One person steers a hanging sheet lifter by a handle at its front. This part is the handle's frame.

Datum: the beam's centre line, forward positive, all in one level plane.
- It plugs into two round sockets, 26 mm inside, 407 mm apart, from -65 to +65. M10 set bolts press on it from above at ±45.
- Two upright grips stand on it at 850, one above each socket's axis. The widest sheet reaches to 750.
- A plate with a control valve sits across it at 630. It is pushed on from the rear, over both sides at once.
- The parking bay ends at 1100.

At worst someone leans on one grip with 300 N. Valve, gauge and tray add about 3 kg. Indoor use, 200 a year.

The plate has to be pushed on from behind, so the frame is a U with open ends: one tube, bent twice, with no joint where the hands are.

The 26 mm sockets take a 25 mm tube. With 300 N on one grip, that side bends at the socket's mouth: 300 N x 785 mm / 906 mm³ = 260 MPa with a 2.5 mm wall. That would be too much for plain S235, so it is S355.

The sides run back to 70 mm behind the beam's centre line, past the rear set bolt and 5 mm out of the socket. In front the loop reaches 970 mm, or 982 over the tube, well inside the bay. The bends have a radius of 110 mm, a gentle 4.4 times the diameter. They begin at 860 mm, so the grips at 850 are centred on straight tube and the valve's plate slides freely to 630.

CAD program (CadQuery, mm):

```python
"""Handle loop. The origin lies straight above the beam's centre line, level with the tube's axis and midway between the sides; forward is -Y."""

import cadquery as cq

HEAD_W = 375
HANDLE_D = 25
HANDLE_WALL = 2.5
HANDLE_R = 110
HANDLE_REACH = 970
HANDLE_TAIL = 70
HANDLE_SOCKET_D = 32
HANDLE_X = HEAD_W / 2 + HANDLE_SOCKET_D / 2

path = (
    cq.Workplane("XY")
    .moveTo(-HANDLE_X, HANDLE_TAIL)
    .lineTo(-HANDLE_X, -HANDLE_REACH + HANDLE_R)
    .tangentArcPoint((HANDLE_R, -HANDLE_R))
    .lineTo(HANDLE_X - HANDLE_R, -HANDLE_REACH)
    .tangentArcPoint((HANDLE_R, HANDLE_R))
    .lineTo(HANDLE_X, HANDLE_TAIL)
)

loop = (
    cq.Workplane("XZ", origin=(-HANDLE_X, HANDLE_TAIL, 0))
    .circle(HANDLE_D / 2)
    .circle(HANDLE_D / 2 - HANDLE_WALL)
    .sweep(path)
)

result = loop
```
